At the root of a quadcopter's removable arm, this piece joins an 18 x 1.5 mm carbon tube to a socket on the frame; 200 are made a year. Measured inward from the socket's end face, which is the seat, the socket's bore is 22 mm and 35 mm deep, and a 3 mm dowel stands down into it from the top, 29 mm in, 4 mm right of the axis looking outward, with its tip 8.5 mm above the axis; a 15 mm connector plug, 8.5 mm long, must sit with its face 34.5 mm in, its 2.5 x 3 mm locating rib pointing down. A collar with an 18.4 mm bore and a 26 mm thread of 1 mm pitch slides over the tube and pulls the arm home; 18 N of thrust acts upward 209 mm outside the seat, the joint must keep out rain, and the rotor must stand upright.

Everything that has to run true here is round, so the piece is turned from 7075-T6 and then slotted.

The outside is 21.95 mm, a sliding fit in the bore, and 34.5 mm long: thrust loads its inner end with 18 x 209 / 34.5 = 109 N. A flange, 24.6 mm across and 3 mm thick, seats on the socket and gives the collar its grip. The tube is bonded 29 mm deep, and a cross hole from below takes a 3 mm pin that sets its angle.

The dowel's slot is 3.05 mm wide and ends 0.3 mm beyond the dowel, so the flange seats first. That leaves 1.2 mm of metal before the tube's seat. A second slot takes the plug's rib. An O-ring groove 8 mm from the seat keeps water from the contacts, with 1.15 mm of wall under it.

The model, in build123d:

```python
"""Ferrule CW. z runs outward along the arm and y is up; the origin is on the axis, 22 mm inside the seat, which is at z = NOSE_L."""

from build123d import *

BOND = 0.1  # glue line
NOSE_L = 22
KEY_D = 3
KEY_HOLE = 2.98
KEY_Z = -7
KEY_OFFSET = 4  # to one side for each hand of propeller: an arm of the other hand stops short of thread and plug
KEY_SLOT_W, KEY_SLOT_END = KEY_D + 0.05, KEY_Z + KEY_D / 2 + 0.3
PLUG_D = 15
PLUG_RIB = (2.5, 9, 3)  # width, reach from the axis, length: its slot sets the angle and depth of each half
RIB_SLOT_W = PLUG_RIB[0] + BOND
ARM_D = 18
ARM_INSET = 4
FERRULE_D, FERRULE_END, FLANGE_D, FLANGE_T = 21.95, -12.5, 24.6, 3
TUBE_PIN_Z = 5
TUBE_PIN_L = 4
SEAL_Z = 14
SEAL_ID = 20.5
SEAL_GROOVE_W = 1.3


def facing(origin, way, x=None):
    """A place whose z points along way."""
    return Location(Plane(origin, x_dir=x, z_dir=way))


def half_section(*points):
    """A closed outline of radius and height, ready to revolve about z."""
    with BuildSketch(Plane.XZ) as section:
        with BuildLine():
            Polyline(*points, close=True)
        make_face()
    return section.sketch


def rib_slot():
    """Takes the rib of a connector half; it runs from z = 0 into the piece, below the axis."""
    with BuildPart() as slot:
        Box(RIB_SLOT_W, FERRULE_D / 2 + 1, PLUG_RIB[2], align=(Align.CENTER, Align.MAX, Align.MIN))
    return slot.part


hand = -1

r, top, groove = FERRULE_D / 2, NOSE_L + FLANGE_T, SEAL_GROOVE_W / 2
with BuildPart() as root:
    revolve(half_section((PLUG_D / 2 + BOND / 2, FERRULE_END), (r - 0.6, FERRULE_END), (r, FERRULE_END + 0.6), (r, SEAL_Z - groove), (SEAL_ID / 2, SEAL_Z - groove), (SEAL_ID / 2, SEAL_Z + groove), (r, SEAL_Z + groove), (r, NOSE_L), (FLANGE_D / 2, NOSE_L), (FLANGE_D / 2, top), (ARM_D / 2 + BOND + 0.4, top), (ARM_D / 2 + BOND, top - 0.4), (ARM_D / 2 + BOND, -ARM_INSET), (PLUG_D / 2 + BOND / 2, -ARM_INSET)), Axis.Z)
    with Locations((hand * KEY_OFFSET, 0, KEY_SLOT_END)):
        Box(KEY_SLOT_W, r, KEY_SLOT_END - FERRULE_END, align=(Align.CENTER, Align.MIN, Align.MAX), mode=Mode.SUBTRACT)
    with Locations((0, 0, FERRULE_END)):
        add(rib_slot(), mode=Mode.SUBTRACT)
    with Locations(facing((0, -r, TUBE_PIN_Z), (0, -1, 0))):
        Hole(KEY_HOLE / 2, TUBE_PIN_L)

result = root.part
```
